The spray tank of our drone is a hollow HDPE moulding with a 3 mm wall. It ends in a plain round stub, 180 mm outside and 175 mm inside, which cannot hold an accurate thread. Design the neck that turns this stub into a screw filler.

Heights are from the stub's end, upward. The cap has a 180 x 3 mm internal thread that reaches from 8.8 to 22.2 when closed, and its skirt comes down to 2.8. Its flat gasket is 177.4 mm outside, 164 inside and 6 thick. The cap's face stops at 26.8, and the gasket should be squeezed by about a fifth.

A gloved hand must pass: at least 140 mm clear. The joint to the tank has to stay tight against crop chemicals for the tank's life. We make 10,000 a year.

The joint decides the material: HDPE welds to an HDPE tank and leaves no seal there to age. A short lip, 2.5 mm long, drops into the stub and centres the ring, and the shoulder above it is the weld face.

The rim stands at 22 mm, which leaves 4.8 mm under the cap's face and squeezes the 6 mm gasket by a fifth. The wall alone would give the gasket a land less than 4 mm wide. The top therefore turns inward, to a 162 mm mouth, and supports the gasket's whole width; a gloved hand still passes easily.

The ring is injection moulded with a plain outside, and the thread is then chased on a lathe, so the mould needs no unscrewing parts. The cap engages over about 12 mm, or four turns.

The part in CadQuery (millimetres):

```python
"""Filler neck."""

import cadquery as cq

TANK_WALL = 3
NECK_D = 180
NECK_RING = (NECK_D, 3, 22)
RING_FOOT = 2.8


def make_weld_ring(d, pitch, length):
    """A threaded ring that is welded onto a stub of the tank, in place of a moulded thread"""
    r, lip = d / 2, d / 2 - TANK_WALL - 0.2
    seat = [(r, RING_FOOT), (r, length - pitch / 3), (r - pitch / 3, length)]
    land = [(CAP_GASKET[1] / 2 - 1, length), (CAP_GASKET[1] / 2 - 0.9, length - 3), (lip - 1.4, length - 3)]
    return (
        cq.Workplane("XZ")
        .polyline([(lip - 1.05, -2.5), (lip, -2.5), (lip, 0), (r + 0.3, 0), (r + 0.3, RING_FOOT), *seat, *land])
        .close()
        .revolve(360, (0, 0, 0), (0, 1, 0))
        # the inner corner under the gasket land
        .edges("%CIRCLE")
        .edges(cq.selectors.RadiusNthSelector(2))
        .fillet(1)
    )


CAP_GASKET = (NECK_D - 2.6, NECK_D - 16, 6)

result = make_weld_ring(*NECK_RING)
```
